Design the fixed outer part of a sprung nose leg for a 35 to 40 kg drone. Heights are from the ground with the strut fully out. Its upper end fits a bore of 20.25 mm, which opens at 252 mm and ends at 302 mm; its lower end is at 85 mm. A coil spring 16 mm across works inside, and so does a 14 mm sliding tube in a nylon liner made to suit. A 3 mm cross pin at 150 mm, pointing sideways, keeps the slider in. A touchdown with drift puts 490 N on the leg, 140 N of it sideways at the ground. It meets mud, rain and stones, and 40 are needed a year.

A round tube houses the spring and bends equally well in every direction, which suits a drift from either side. I saw it from 20 × 1.5 mm stock, 217 mm long, and paint it, except for the upper 50 mm, which stays bare for the glue.

The 17 mm bore leaves 0.5 mm a side round the spring. The outside leaves 0.125 mm a side in the socket for glue, over 50 mm of length.

Bending is worst at the socket's mouth: 140 N × 252 mm = 35 N m. The tube's section modulus is 375 mm³, so the stress is 94 MPa. I choose 7075-T6, which has several times that in hand, because a stone can hit harder than the stated case.

The pin hole goes through both walls and is reamed to 3 mm. It lies 65 mm above the lower end, where the moment is down to 21 N m.

The model, in OpenSCAD:

```openscad
// Nose leg. Holds the spring, and the guide in which the slider runs. z = 0 is its lower end, the mouth, 85 mm above the ground.

$fn = 96;

LEG_D = 20;
LEG_WALL = 1.5;
NOSE_LEG_L = 217;
STRUT_PIN = 3;
STRUT_PIN_IN = 65;  // from the leg's mouth

eps = 0.1;

difference() {
    cylinder(d = LEG_D, h = NOSE_LEG_L);
    translate([0, 0, -eps])
        cylinder(r = LEG_D / 2 - LEG_WALL, h = NOSE_LEG_L + 2 * eps);
    translate([0, 0, STRUT_PIN_IN])
        rotate([0, 90, 0])
            cylinder(d = STRUT_PIN, h = LEG_D + 2 * eps, center = true);
}
```
